We need the handle by which a lineman on the ground works a pole-mounted 12 kV load switch with a hook stick. It turns a horizontal shaft at its middle: pulling one end down closes the switch, and pulling the other down recharges its closing spring.

At rest, one end or the other hangs about 21° below level. To start a closing, the raised end is pulled down, up to 9° past that position. Charging takes up to 177 N m before friction, with the handle 12° from level. The lineman's vertical pull may not exceed 550 N.

A steel hub, 32 mm across and 14 mm long, sits behind the handle's middle and passes the torque to the shaft. An M10 screw goes through the handle into the shaft's end.

The handle stays outdoors at −30 to +55 °C, and fitters grip it with bare hands. We build 2,000 a year.

The pull limit sets the length. At 550 N the hook must act at least 177 / (550 × cos 12°) = 0.329 m from the shaft. I put an eye 383 mm out at each end, where about 470 N is enough and 80 N is left for friction.

The lever is a flat bar, 806 × 38 × 6 mm, laser-cut from S355, to which the hub can be welded. The weakest place is the middle, where the M10 screw needs an 11 mm hole. Without counting the hub, 550 N × 383 mm / 1,409 mm³ gives 150 MPa, less than half the yield stress.

The eyes are 20 mm across, with at least 9 mm of metal round them. Inboard of each eye, one long edge has a notch. About 11 mm of height remains there, and as the notch is only 27 mm from the pull, the stress stays near 115 MPa.

The outline and the eyes have their edges broken by 0.4 mm for the fitters' hands. Paint keeps off rust.

The part in OpenSCAD (millimetres):

```openscad
// Operating lever.

$fn = 96;

eps = 0.01;
EDGE_BREAK = 0.4;  // on the cut edges of sheet that is too long for the tumbler
LEVER_HALF = 403;
LEVER_W = 38;
LEVER_T = 6;
LEVER_EYE_AT = 383;
LEVER_EYE_D = 20;
LEVER_NOTCH = [[333, LEVER_W / 2], [355, -8], [360, -6], [367, LEVER_W / 2]];
CORNER_STEPS = 24;

// The arc of radius r that rounds corner p between a and b, moved into the material by inset.
function corner(a, p, b, r, inset) =
    let (
        d = (p - a) / norm(p - a),
        e = (b - p) / norm(b - p),
        turn = atan2(cross(d, e), d * e),
        side = sign(turn),
        centre = p - d * r * tan(abs(turn) / 2) + side * r * [-d.y, d.x],
        start = atan2(d.y, d.x) - 90 * side
    )
    [for (i = [0 : CORNER_STEPS])
        let (t = start + turn * i / CORNER_STEPS)
        centre + (r - side * inset) * [cos(t), sin(t)]];

// A counterclockwise polygon; the third number of a point rounds that corner.
function outline(points, inset = 0) =
    let (n = len(points), xy = [for (p = points) [p[0], p[1]]])
    [for (i = [0 : n - 1])
        each corner(xy[(i + n - 1) % n], xy[i], xy[(i + 1) % n], points[i][2], inset)];

// A plate with both its outer edges chamfered.
module plate(points, t, c) {
    levels = [[0, c], [c, 0], [t - c, 0], [t, c]];  // height, inset
    n = len(outline(points));
    polyhedron(
        points = [for (l = levels) each [for (p = outline(points, l[1])) [p.x, p.y, l[0]]]],
        faces = [
            [for (i = [0 : n - 1]) i],
            [for (i = [n - 1 : -1 : 0]) 3 * n + i],
            for (k = [0 : 2], i = [0 : n - 1])
                let (j = (i + 1) % n)
                each [
                    [k * n + i, (k + 1) * n + i, (k + 1) * n + j],
                    [k * n + i, (k + 1) * n + j, k * n + j]
                ]
        ],
        convexity = 6
    );
}

// Cutter for a through hole with both its edges chamfered.
module eye(d, t, c) {
    r = d / 2;
    rotate_extrude()
        polygon([
            [0, -eps], [r + c + eps, -eps], [r, c],
            [r, t - c], [r + c + eps, t + eps], [0, t + eps]
        ]);
}

end = [
    [LEVER_HALF, -LEVER_W / 2, 12],
    [LEVER_HALF, LEVER_W / 2, 12],
    for (i = [len(LEVER_NOTCH) - 1 : -1 : 0]) [LEVER_NOTCH[i][0], LEVER_NOTCH[i][1], 2]
];

module lever() {
    difference() {
        plate(
            concat(end, [for (i = [len(end) - 1 : -1 : 0]) [-end[i][0], end[i][1], end[i][2]]]),
            LEVER_T, EDGE_BREAK
        );
        for (s = [-1, 1])
            translate([s * LEVER_EYE_AT, 0, 0])
                eye(LEVER_EYE_D, LEVER_T, EDGE_BREAK);
        translate([0, 0, -eps])
            cylinder(d = 11, h = LEVER_T + 2 * eps);
    }
}

lever();
```
